- Seals an aluminium gate against a chamber seat round a slit 222 x 32 mm, at up to 150 °C and 1e-8 mbar.
- The gate closes in a straight line; y is measured from the front of its side ears, negative in the closing direction, and z from its mid-plane.
- Edges to cover: one at y +22, z 0.75 to 4.75; one at y -22, z -4.75 to -0.75. Ramps of 60 degrees bring them to y 0 at x ±118 and ±119.5, with 7 mm corner radii.
- Ears: flat faces at y 0, from x ±124 out to ±133, 9.5 mm high, with both edges running into them.
- Closing force 1,130 to 1,690 N, straight along y.
- One unbroken loop; nothing may trap gas or work loose.
- 400 a year.

A loose cord would need a groove on two levels, and a groove traps gas. I mould FKM directly onto the primed gate, so the bond holds it. Every covered face looks forward, squarely or at a slant, so the mould can draw along the stroke.

The rubber is a 1 mm skin with a half-round bead of 1.5 mm radius on it. The bead concentrates the force, but not evenly. The loop is nearly 580 mm long, and about 100 mm of it lies on the ramps. At 60 degrees these are squeezed only half as deep (cos 60°), so they press about half as hard, and only half of that push points along y. They count for a quarter of their length, and the loop for some 505 mm. So 1,130 N gives about 2.2 N/mm on the faces square to the stroke and 1.1 N/mm on the ramps; 1,690 N gives 3.3 and 1.7 N/mm. The ramps are the weakest stretch: even spread over the bead's full 3 mm width, 1.1 N/mm is 3.7 bar, against 1 bar of air at most.

The bead runs 2.9 mm above the mid-plane on one edge and 2.9 mm below it on the other. On each ear a half turn of 2.9 mm radius joins the two runs into one loop. Its outside reaches 4.4 mm from the mid-plane, inside the ear's 4.75 mm, so the skin supports the bead all the way round.

The model, in build123d:

```python
"""Gate seal. A skin with a half-round bead: two runs, joined by a half turn on each ear (slit 200 low: 32 x 222, round ends)."""

from math import radians, tan
from build123d import *

gate_w = 266
gate_t = 9.5
web_t = 4
rise, ramp_angle, ramp_r = 22, 60, 7
upper_ramp_x, lower_ramp_x, pad_x = 118, 119.5, 124
skin, bead_r, bead_z = 1, 1.5, 2.9
ramp_run = rise / tan(radians(ramp_angle))


def seal_edge(level, end=pad_x):
    """The edge that carries the seal between the ears: 1 is the upper step, -1 the leading edge."""
    outer = upper_ramp_x if level > 0 else lower_ramp_x
    half = [(outer - ramp_run, level * rise), (outer, 0), (end, 0)]
    with BuildLine(mode=Mode.PRIVATE) as edge:
        FilletPolyline(half[::-1] + [(-x, y) for x, y in half], radius=ramp_r)
    return edge.wire()


turn_x = (gate_w - gate_t) / 2
with BuildPart() as ear:
    with BuildSketch(Plane.YZ.offset(turn_x)) as beads:
        with GridLocations(0, 2 * bead_z, 1, 2), Locations((-skin, 0)):
            Circle(bead_r)
        split(bisect_by=Plane.YZ.offset(-skin), keep=Keep.BOTTOM)
    extrude(amount=pad_x - turn_x)
    revolve(beads.sketch.faces().sort_by(Axis.Z)[-1], Axis((turn_x, 0, 0), (0, 1, 0)), 180)
    with Locations((pad_x, 0)):
        Box(gate_w / 2 - pad_x, skin, gate_t, align=(Align.MIN, Align.MAX, Align.CENTER))
with BuildPart() as seal:
    add(ear.part)
    mirror(about=Plane.YZ)
    for level in (1, -1):
        with BuildSketch(Plane.YZ.offset(pad_x)):
            with Locations((-skin, level * bead_z)):
                Circle(bead_r)
            split(bisect_by=Plane.YZ.offset(-skin), keep=Keep.BOTTOM)
            with Locations((-skin / 2, level * (gate_t - web_t) / 2)):
                Rectangle(skin, web_t)
        sweep(path=seal_edge(level))

result = seal.part
```
